Inside the root of a quadcopter's folding tube arm, this piece keeps two M4 cross bolts from crushing the thin wall, and its tail outside the tube stops the arm's swing. From the pivot bolt as datum, the lock bolt is 34 mm outboard and the tube, of 28.4 mm bore, ends 12 mm inboard with a notch 5 mm wide and 3 mm deep, and the insert is glued into it with epoxy; the plates above and below are 30 mm apart. An 8 mm stop, 4 mm high on the lower plate, stands 19 or 20.5 mm inboard and 9.3 mm to one side, a 6 mm full-height post meets the tail of each folded front arm 21 mm inboard and 8.5 mm aside, three 2 mm leads pass along one flank, each bolt carries some 200 N from flight loads, and 4,000 are needed a year.

The stops set the width: 8.5 mm less the post's 3 mm radius leaves 5.5 mm each side, so the insert is an 11 mm upright slab. That also leaves about 8.7 mm beside it in the bore for the leads. It is moulded in PA6-GF30, whose glass fibre helps it resist the bolts' squeeze.

Top and bottom are rounded to the bore with 0.1 mm play on diameter, which the epoxy fills, so that the bolts' clamp bears on the insert. The tail stands 10 mm out of the tube and is 29.6 mm high, so it shoulders on the tube's end yet clears both plates. A key fits the notch and sets which side is down.

Three pockets from one side bring the walls to about 2.5 mm and leave solid columns round the bolts. The closed side, 3.5 mm thick at the tail, is fitted downward, where the low stop strikes. The sides have 1° of draft, and a lead-in eases the front end into the tube.

The part in build123d (millimetres):

```python
"""Root insert. It keeps the bolts from crushing the tube. Its tail shoulders on the tube's end, with a key in the notch.
Drawn key up, with the pivot bolt on the z axis and x outboard.
Tube and insert are fitted key down, so that the tail meets the low stop with its solid side."""

import math
from build123d import *

TUBE_WALL = 0.8
ARM_D = 30
ARM_BORE = ARM_D - 2 * TUBE_WALL
ARM_STUB = 12  # tube behind the pivot
LOCK_PITCH = 34
INSERT_ENDS, INSERT_W, INSERT_H, INSERT_PLAY, INSERT_HOLE_D, INSERT_LEAD = (-22, 40), 11, 29.6, 0.1, 4.3, 1
INSERT_POCKETS = [(-12, 15), (10, 11), (23.5, 11)]  # middle, length
KEY_W, KEY_L = 5, 3  # a notch in the tube's end clocks the insert
DRAFT, LEAST_DRAFT = 1, 0.6
SLOPE, LEAST_SLOPE = (math.tan(math.radians(angle)) for angle in (DRAFT, LEAST_DRAFT))


def turned(*profile):
    """A closed (radius, z) profile revolved about z."""
    with BuildPart(mode=Mode.PRIVATE) as body:
        with BuildSketch(Plane.XZ):
            Polygon(*profile, align=None)
        revolve(axis=Axis.Z)
    return body.part


def waisted(d, z0, z1):
    """A hole that two drafted pins form, d across where they meet."""
    mouth = d / 2 + LEAST_SLOPE * abs(z1 - z0) / 2
    return turned((0, z0), (mouth, z0), (d / 2, (z0 + z1) / 2), (mouth, z1), (0, z1))


(start, end), r = INSERT_ENDS, (ARM_BORE - INSERT_PLAY) / 2
with BuildPart() as insert:
    with BuildSketch():
        with Locations(((start + end) / 2, 0)):
            RectangleRounded(end - start, INSERT_W, 1)
    extrude(amount=INSERT_H / 2, both=True, taper=DRAFT)
    with BuildSketch():  # round to the bore, from the shoulder to a lead-in
        Polygon((-ARM_STUB, r), (end - 2 * INSERT_LEAD, r), (end + 2 * INSERT_LEAD, r - 2 * INSERT_LEAD), (end + 2 * INSERT_LEAD, ARM_D), (-ARM_STUB, ARM_D), align=None)
    revolve(axis=Axis.X, mode=Mode.SUBTRACT)
    with BuildSketch(Plane.XY.offset(INSERT_H / 2)):
        with Locations((-ARM_STUB, 0)):
            SlotOverall(2 * KEY_L - 4 * INSERT_PLAY, KEY_W - INSERT_PLAY)
    extrude(amount=-2)
    with BuildSketch(Plane.XY.offset(-INSERT_H / 2)):
        for x, length in INSERT_POCKETS:
            with Locations((x, 0)):
                RectangleRounded(length, INSERT_W - 5, 1.5)
    extrude(amount=INSERT_H - 3.5, taper=LEAST_DRAFT, mode=Mode.SUBTRACT)
    with Locations((0, 0), (LOCK_PITCH, 0)):
        add(waisted(INSERT_HOLE_D, -INSERT_H / 2, INSERT_H / 2), mode=Mode.SUBTRACT)

result = insert.part
```
